- Joins the two servos of a robot's neck: the lower one turns the head, the upper one nods it.
- Datum: the middle of the lower servo's output face, on the vertical yaw axis.
- The lower output is 26 mm across, with four M3 threads on an 18 mm circle.
- The nod axis lies 40 mm above the datum and runs left to right. The upper servo's mounting face is 22 mm to the right of the yaw axis, with its body pointing left. Its flange is 58 mm across and 3 mm thick, with four M3 clearance holes on a 51 mm circle; the body is 44 mm across.
- Both servos peak at 5 N m. The head weighs about 1 kg.
- A soft neck sleeve surrounds it all. Stay within 46 mm of the yaw axis, through ±70°.
- 50 a year.

Two faces at right angles have to stay true to each other, so I mill the post as one angle from 6061 instead of bolting two plates together. The loads are small, and the softer alloy is enough.

The upright is a 6 mm disc of 58 mm, the same as the servo's flange, with four M3 threads. It stands to the right of the servo, and its outermost point is 40 mm from the yaw axis, inside the sleeve. A 34 mm bore takes out about 15 g and leaves 8.5 mm to the screw circle.

The foot is 5 mm thick and 32 mm wide. It passes below the servo's flange with 6 mm to spare, which leaves room for the heads of the four M3 screws into the lower output. Nodding twists it: 5,000 / (0.3 × 32 × 5²) = 21 MPa, far below what 6061 takes. Where the upright narrows into the foot, 9 mm radii ease the corner.

CAD program (FreeCAD, mm):

```python
"""Neck post. z runs up the yaw axis, and the brief's datum lies at z = -75; +x is the robot's left, and it faces -y."""

import math
import FreeCAD as App
import Part
from FreeCAD import Vector

X = Vector(1, 0, 0)
Z = Vector(0, 0, 1)
CLEAR = {2: 2.4, 2.5: 2.9, 3: 3.4, 4: 4.5, 5: 5.5}
SHOULDER_Z = 522
NECK_Z = 690
NOD_Z = -35
GIRDLE = 52
SERVO, SERVO_LENGTH, SERVO_FLANGE, SERVO_CIRCLE, HORN, HORN_CIRCLE = 44, 38, 58, 51, 3, 18


def polar(radius, degrees):
    return radius * math.cos(math.radians(degrees)), radius * math.sin(math.radians(degrees))


def bolt_circle(d, count, z=0, start=0):
    return [(*polar(d / 2, start + 360 * k / count), z) for k in range(count)]


def lobes(x, circles):
    """The outline, square to x, that runs anticlockwise round circles (y, z, radius); a negative radius is a hollow, 0 a corner."""
    ways = [math.atan2(b[1] - a[1], b[0] - a[0]) - math.asin((b[2] - a[2]) / math.dist(a[:2], b[:2])) for a, b in zip(circles, circles[1:] + circles[:1])]
    touch = lambda c, way: Vector(x, c[0] + c[2] * math.sin(way), c[1] - c[2] * math.cos(way))
    edges = []
    for k, circle in enumerate(circles):
        if circle[2]:
            turn = (ways[k] - ways[k - 1]) % (2 * math.pi)
            if circle[2] < 0:
                turn -= 2 * math.pi
            middle = ways[k - 1] + turn / 2
            edges.append(Part.Arc(touch(circle, ways[k - 1]), touch(circle, middle), touch(circle, ways[k])).toShape())
        edges.append(Part.LineSegment(touch(circle, ways[k]), touch(circles[(k + 1) % len(circles)], ways[k])).toShape())
    return Part.Face(Part.Wire(edges))


def holes(points, way, d, depth):
    return [Part.makeCylinder(d / 2, depth, Vector(*p), way) for p in points]


def screw_holes(seats, way, size, grip):
    """Clearance holes from where the heads bear."""
    return holes(seats, way, CLEAR[size], grip)


DECK_Z = SHOULDER_Z + GIRDLE

foot, face = DECK_Z + SERVO_LENGTH + HORN - NECK_Z, -SERVO / 2
flange = lobes(face, [(0, NOD_Z, SERVO_FLANGE / 2), (-25, foot + 5, -9), (-16, foot, 0), (16, foot, 0), (25, foot + 5, -9)]).extrude(X * -6)
base = Part.makeBox(16 - face, 32, 5, Vector(face, -16, foot))
corners = [e for e in base.Edges if e.BoundBox.ZLength > 4 and e.CenterOfMass.x > 15.9]
base = base.makeFillet(12, corners)
post = flange.fuse(base).removeSplitter()

cutters = screw_holes(bolt_circle(HORN_CIRCLE, 4, foot, 45), Z, 3, 5)
cutters += holes([(face, y, z + NOD_Z) for y, z, _ in bolt_circle(SERVO_CIRCLE, 4, 0, 45)], X * -1, 3, 6)
cutters += holes([(face, 0, NOD_Z)], X * -1, 34, 6)
post = post.cut(cutters).removeSplitter()

result = post
Part.show(result)
```
